Design the left side member of a scrubber's welded steel frame, 800 a year, for wet floors. From the wheel axle's centre, the floor plate's underside is 201 mm up, the front wall's back face 795 mm ahead, and the tail plate 183 mm behind, reaching 58 mm up. A caster plate, its top 56 mm up, runs back from the front wall to 725 mm ahead. Cross plates meet the inner face 69 mm ahead and 63 mm behind, down to 40 mm below the axle. The wheel drive has a 56 mm spigot and four M8 bolts on a 76 mm circle; a deck link pivots on an M8 bolt 661 mm ahead and 112 mm up. The front scanner's guard is tied to the outer face by an M8 bolt 783 mm ahead and 77 mm up. The moving deck needs all space below 110 mm up, from 170 to 610 mm ahead. The wheel carries 1.4 kN, 37 mm outboard, and 2.2 kN of machine weight is spread between axle and casters, 757 mm apart.

Every neighbour meets this member along an edge or a flat face, so it is one 6 mm steel plate, laser cut, welded in and powder coated with the frame.

It is deep where the wheel load enters, down to 54 mm below the axle, so both cross plates can be welded to its inner face over their full height. Over the deck its lower edge rises to 127 mm above the axle, which leaves a beam 74 mm deep, and 63 mm at a small notch. There the bending stress is 2,200 x 757 / 8 / (6 x 63² / 6) = 52 MPa, well under the steel's 235 MPa.

The spigot's hole is 56.3 mm, so the spigot centres the drive while the four 9 mm holes leave the bolts some play. Inside corners are rounded. A 35 x 10 mm slot serves for lashing in transport. The 9 mm hole near the front takes the guard's bolt. There is also a 6 mm hole above the axle, which has no mate and can be left out.

CAD program (FreeCAD, mm):

```python
"""Left plate. y runs rearward and z up from the floor, with the wheel axle's centre at y = 961, z = 80; x = 0 is the inner face."""

import math
import FreeCAD as App
import Part
from FreeCAD import Vector

CLEAR = {3: 3.4, 4: 4.5, 5: 5.5, 6: 6.6, 8: 9, 10: 11}  # ISO 273 medium; tapped holes are drawn at the thread's size
BODY_Z = 287
PLATE = 6
UNDER = BODY_Z - PLATE
FRONT_Y = 160
TAIL_Y = 1144
CASTER_TOP = 136
FRONT_TIE = (178, 157)
AXLE_Y = 961
WHEEL_R = 80
SPIGOT_D = 56
DRIVE_PCD = 76
LINK_FROM = (300, 192)


def sin(a):
    return math.sin(math.radians(a))


def cos(a):
    return math.cos(math.radians(a))


def ring(r, n, start=0):
    """n points evenly round a circle."""
    return [(r * cos(start + 360 * k / n), r * sin(start + 360 * k / n)) for k in range(n)]


def outline(corners):
    """A closed face through (y, z) corners at x = 0; a third number rounds that corner."""
    points = [Vector(0, c[0], c[1]) for c in corners]
    edges, n, ends = [], len(corners), []
    for k, c in enumerate(corners):
        p = points[k]
        if len(c) > 2:
            a = (points[k - 1] - p).normalize()
            b = (points[(k + 1) % n] - p).normalize()
            half = a.getAngle(b) / 2
            setback = c[2] / math.tan(half)
            middle = p + (a + b).normalize() * (c[2] / math.sin(half) - c[2])
            ends.append((p + a * setback, middle, p + b * setback))
        else:
            ends.append((p,))
    for k, end in enumerate(ends):
        if len(end) == 3:
            edges.append(Part.Arc(*end).toShape())
        edges.append(Part.LineSegment(end[-1], ends[(k + 1) % n][0]).toShape())
    return Part.Face(Part.Wire(edges))


def oblong(u, v, r):
    """A rectangle between two pairs of bounds, with rounded corners."""
    return outline([(u[0], v[0], r), (u[1], v[0], r), (u[1], v[1], r), (u[0], v[1], r)])


def bore(d, points):
    """Cutters for round holes through the plate."""
    return [Part.makeCylinder(d / 2, 40, Vector(-20, y, z), Vector(1, 0, 0)) for y, z in points]


def drive_bolts():
    return [(AXLE_Y + u, WHEEL_R + v) for u, v in ring(DRIVE_PCD / 2, 4, 45)]


def side_plate(tail):
    nose = [(FRONT_Y + PLATE, UNDER), (FRONT_Y + PLATE, CASTER_TOP), (236, CASTER_TOP), (266, 174, 15), (322, 174, 15), (338, 207, 10)]
    arch = [(575, 207), (593, 224, 16), (611, 207), (812, 207, 30), (874, 140, 40), (886, 26, 15), (TAIL_Y, 26), (TAIL_Y, 138)]
    plate = outline(nose + arch + tail).extrude(Vector(PLATE, 0, 0))
    holes = bore(8.5, [LINK_FROM])
    holes += bore(SPIGOT_D + 0.3, [(AXLE_Y, WHEEL_R)])
    holes += bore(CLEAR[8], drive_bolts())
    return plate.cut(holes)


def make_left_plate():
    plate = side_plate([(1065, 148, 10), (1065, 210, 15), (1136, 246, 8), (1140, UNDER)])
    cutters = [oblong((915, 950), (236, 246), 4.9).extrude(Vector(PLATE, 0, 0))]  # lashing slot
    cutters += bore(CLEAR[8], [FRONT_TIE])
    cutters += bore(6, [(935, 168)])
    return plate.cut(cutters)


result = make_left_plate()
Part.show(result)
```
